A camera turns left and right on this upright piece, which runs on a fixed spindle 15.96 mm in diameter. Heights are from the wrist's top face. A 2 mm washer carries it, and a shim and circlip hold it down at 110. Two bushes, 18 mm outside and 12 mm long, go between it and the spindle. The tilt head has a 26 mm bore, rests at 80 and is keyed by two opposed screws with 3.5 mm dogs, 2.5 mm long, at 92. A brake shoe 11 mm in diameter presses on the spindle from the back with 780 N, also at 92. A 4 mm pin, 12.5 mm from the axis and opposite the shoe at mid-turn, rises to 6 and must stop the turn at 85° each way. Loads reach 35 N m in bending and 31 N m at a stop. The wrist below is 32 mm wide; 400 a year.

Nearly everything here is round and on one axis, so the piece is turned from 6061-T6 tube. A bush seat at each end puts the bushes' centres 96 mm apart. Bending of 35 N m then loads each with 365 N. The shoe's push brings the upper one to about 1,050 N, or 5.5 MPa. Between the seats the bore is 17 mm, clear of the spindle.

The outside is 32 mm, flush with the wrist, and steps down to a 25.96 mm spigot above 80 mm for the tilt head.

The stop is an arc groove milled in the bottom face, 4.4 mm wide and 5 mm deep. At a stop the pin presses with 31 N m / 12.5 mm = 2.5 kN on 4 x 4 mm, about 155 MPa, within the alloy's strength. The 11 mm hole for the shoe ends 0.5 mm below the upper bush. Two 3.6 mm holes take the dogs, square to it, so all three cross holes share one jig.

CAD program (CadQuery, mm):

```python
"""Pan post."""

from math import cos, degrees, radians, sin
import cadquery as cq

PLAY = 0.04
PAN_RANGE = 85
PAN_D = 16
PAN_STOP = 12.5
THRUST_T = 2
BUSH = {35: (39, 30), 25: (28, 12), 16: (18, 12), 12: (14, 15)}  # outside, length
POST_D = 32
PAN_SHOULDER = 80
PAN_TOP = 110
PAN_SPIGOT = 26
SHOE_D = 11
PAN_BRAKE_Z = 92
PAN_PIN = (4, 20, 14, 5)


def stop_groove(radius, pin, swing, depth):
    """The arc groove in which a stop pin runs as far as swing to either side of x."""
    end = radians(swing - degrees(0.2 / radius))
    inner, outer = radius - pin / 2 - 0.2, radius + pin / 2 + 0.2
    c, s = cos(end), sin(end)
    return (
        cq.Workplane("XY", origin=(0, 0, THRUST_T))
        .moveTo(outer * c, -outer * s)
        .threePointArc((outer, 0), (outer * c, outer * s))
        .tangentArcPoint((inner * c, inner * s), relative=False)
        .threePointArc((inner, 0), (inner * c, -inner * s))
        .tangentArcPoint((outer * c, -outer * s), relative=False)
        .close()
        .extrude(depth)
    )


def bushed(d, low, high):
    """The inner side, from the top down, of a sleeve with a bush seat at each end."""
    seat, length = BUSH[d][0] / 2, BUSH[d][1]
    return [
        (seat + 0.5, high),
        (seat, high - 0.5),
        (seat, high - length),
        (d / 2 + 0.5, high - length),
        (d / 2 + 0.5, low + length),
        (seat, low + length),
        (seat, low + 0.5),
        (seat + 0.5, low),
    ]


DOG_D = 3.5
DOG_Z = PAN_BRAKE_Z


def pan_post_profile():
    r, spigot = POST_D / 2, (PAN_SPIGOT - PLAY) / 2
    return [
        (r - 0.3, THRUST_T),
        (r, THRUST_T + 0.3),
        (r, PAN_SHOULDER),
        (spigot, PAN_SHOULDER),
        (spigot, PAN_TOP - 0.5),
        (spigot - 0.5, PAN_TOP),
        *bushed(PAN_D, THRUST_T, PAN_TOP),
    ]


post = (
    cq.Workplane("XZ")
    .polyline(pan_post_profile())
    .close()
    .revolve(360, (0, 0, 0), (0, 1, 0))
)
post = post.cut(stop_groove(PAN_STOP, PAN_PIN[0], PAN_RANGE, PAN_PIN[3]))

# dog screw holes, through both walls of the spigot
dogs = (
    cq.Workplane("XZ", origin=(0, 0, DOG_Z))
    .circle((DOG_D + 0.1) / 2)
    .extrude(PAN_SPIGOT / 2, both=True)
)
# brake shoe guide, through the -x wall only
guide = (
    cq.Workplane("YZ", origin=(0, 0, PAN_BRAKE_Z))
    .circle(SHOE_D / 2)
    .extrude(-PAN_SPIGOT / 2)
)

result = post.cut(dogs).cut(guide)
```
